A service window in the underside of a robot's cast arm gives access to a cable anchor and an earth screw. It needs a closure that a technician can take off often.

Datum: the window's centre, x along the arm.

- The window is 59 mm long and 37 mm wide, with round ends.
- M3 threads in the arm at (±35, ±19) mm, for button-head screws.
- The arm's flat underside tapers from 73 mm wide at x = +43 mm to 57 mm at x = −43 mm. Nothing may stand out past its sides.
- The arm carries its own twist; the closure need not help.
- Indoors, IP20, handled and knocked in rental use.
- 1,000 a year.

With no load to carry and no seal to press, a flat plate is enough. It is laser cut from 1.5 mm 5052 aluminium and painted like the arm, so a dented one costs little to replace.

The outline is 86 × 54 mm. That covers the window by 13.5 mm at its ends and 8.5 mm at its sides, and stays about 2.3 mm inside the arm's edge at the closest point, the round corners toward the arm's narrow end. The corners have a 9 mm radius, which runs almost concentrically round the screws and leaves about 7.6 mm from each hole's centre to the edge.

The four holes are 3.4 mm for M3. They sit at the corners, beyond the window's round ends, so the strips of arm beside the window stay undrilled. The plate is the same when turned end for end or over, so it can't be fitted wrongly.

The part in CadQuery (millimetres):

```python
"""Arm lid. x = 0 is the axis of the arm's joint, so the window's centre lies at x = -135."""

import cadquery as cq

CLEAR = {2: 2.4, 3: 3.4, 4: 4.5, 5: 5.5, 6: 6.6, 8: 9}
LID_T = 1.5


def both(*points):
    """Each point and its mirror image across the x axis."""
    return [(x, side * y) for x, y in points for side in (1, -1)]


def oblong(x0, x1, y0, y1, r, thickness):
    return (
        cq.Workplane("XY")
        .center((x0 + x1) / 2, (y0 + y1) / 2)
        .rect(x1 - x0, y1 - y0)
        .extrude(thickness)
        .edges("|Z")
        .fillet(r)
    )


ARM_LID = (-178, -92, -27, 27, 9)
ARM_LID_SCREWS = both((-170, 19), (-100, 19))  # none in the narrow strips beside the window


result = (
    oblong(*ARM_LID, LID_T)
    .faces(">Z")
    .workplane(origin=(0, 0, 0))
    .pushPoints(ARM_LID_SCREWS)
    .hole(CLEAR[3])
)
```
